We need the outer door of a delivery robot's upper compartment. It slides straight down 278 mm to open, in a hotel corridor, and is wiped daily.

Heights are from the floor, x and y from the robot's centre, front at −y. The door continues the body's outline: 420 × 490 mm with 70 mm corners. The fixed side shells begin at y = −178.5. The cap above ends at 922 mm in the middle and steps down to 904 mm in the corners, between x = 180 and 198. A fixed collar has its top at 277 mm. An inner door passes behind, its skin 10 mm inside the outline at the front and 16 mm at the sides, with 52 mm corners, and its top edge at 570 mm; ours must overlap that edge when shut. Just inside our door's rear edges stands a fixed fascia, with its front face at y = −181 there; it reaches out to x = ±202.5 at most.

Two steel carriers move it. Their inner faces are at x = ±200, with M3 threads at y = −191 and heights 638, 756 and 874. The drive can press an edge with about 50 N. 3,000 a year.

The door is a visible, curved panel with fixing points inside, so I mould it in PC-ABS, 3 mm thick. It wraps both front corners and stops at y = −180, which leaves 1.5 mm to the side shells. That is also 5 mm before the corner arc would run parallel to the mould's opening, so the edges keep about 4 degrees of draft.

The bottom edge is at 558 mm at its rear ends: there it overlaps the inner door by 12 mm, and when open it stops 3 mm over the collar. The top edge follows the cap's step, with a gap of 1.5 mm at its rear ends. Both edges have 0.6 degrees of draft, so at the front the overlap is about 11 mm, and the gaps are 3.7 mm over the collar and 2.2 mm under the cap.

A lip along top and bottom, 2.5 mm wide, thickens the edge to 6 mm. It stiffens the panel and still clears the inner door by 3.75 mm in the corners, and the fascia by 1.2 mm.

Three lugs on each side reach the carriers, so six M3 screws share the 50 N. Their 3.4 mm holes run across the mould's opening direction. I drill them in a jig, which saves slides in the tool.

The part in CadQuery (millimetres):

```python
"""Upper door."""

import math
import cadquery as cq

HALF_W, HALF_D, HEIGHT, CORNER = 210, 245, 1000, 70
WALL = 3
LIP = 2.5
DRAFT = 0.6
SEAM_Z, BROW_Z, BROW_X = 904, 922, (180, 198)  # the cap's lower edge steps up over the door
SIDE_Y = 178.5
DOOR_GAP = 1.5
DOOR_EDGE = -SIDE_Y - DOOR_GAP
DOOR_BOTTOM = 558
SEAT_X = 187  # x of the faces that the doors' rails lie on; the carriers' inner faces are RAIL_H further out
LUG_Z = (638, 756, 874)
LUG_Y = -191
CARRIER_Y = -196
RAIL_H = 13
SLOPE = math.tan(math.radians(DRAFT))


def plan(inset=0):
    """The body seen from above, that far inside its skin."""
    return (
        cq.Workplane("XY")
        .rect(2 * (HALF_W - inset), 2 * (HALF_D - inset))
        .extrude(HEIGHT)
        .edges("|Z")
        .fillet(CORNER - inset)
    )


def brow(drop, bottom, start):
    """The upper door's outline from the front: its top edge steps down in both corners."""
    half = [
        (HALF_W + 8, bottom),
        (HALF_W + 8, SEAM_Z - drop),
        (BROW_X[1] - drop / 3, SEAM_Z - drop),
        (BROW_X[0] - drop / 3, BROW_Z - drop),
    ]
    points = half + [(-x, z) for x, z in reversed(half)]
    outline = (
        cq.Sketch()
        .polygon(points + points[:1])
        .vertices(cq.selectors.BoxSelector((-HALF_W, 0, -1), (HALF_W, HEIGHT, 1)))
        .fillet(6)
        .reset()
    )
    return (
        cq.Workplane("XZ", origin=(0, start, 0))
        .placeSketch(outline)
        .extrude(start + HALF_D + 1, taper=DRAFT)
    )


# A panel that wraps two corners of the body, with a stiffening lip above and below
room = plan(WALL).intersect(brow(DOOR_GAP + LIP, DOOR_BOTTOM + LIP, DOOR_EDGE + 1))
panel = (
    plan()
    .intersect(brow(DOOR_GAP, DOOR_BOTTOM, DOOR_EDGE))
    .cut(room)
    .cut(plan(2 * WALL))
)

# The lugs that its two carriers are screwed to
face = SEAT_X + RAIL_H + (HALF_D + CARRIER_Y) * SLOPE
lug_x = face - (LIP + 1) / 2
lugs = (
    cq.Workplane("ZX", origin=(0, -HALF_D, 0))
    .pushPoints([(z, x) for z in LUG_Z for x in (-lug_x, lug_x)])
    .rect(14, LIP + 1)
    .extrude(LUG_Y + 6 + HALF_D, taper=DRAFT)
    .intersect(plan(1))
)

# The x at which screw heads bear on a door's lugs
lug_face = SEAT_X + RAIL_H - LIP - 1 + (2 * HALF_D + CARRIER_Y + LUG_Y) * SLOPE
reach = lug_face + WALL
holes = (
    cq.Workplane("YZ")
    .pushPoints([(LUG_Y, z) for z in LUG_Z])
    .circle(3.4 / 2)
    .extrude(reach, both=True)
)

result = panel.union(lugs).cut(holes)
```
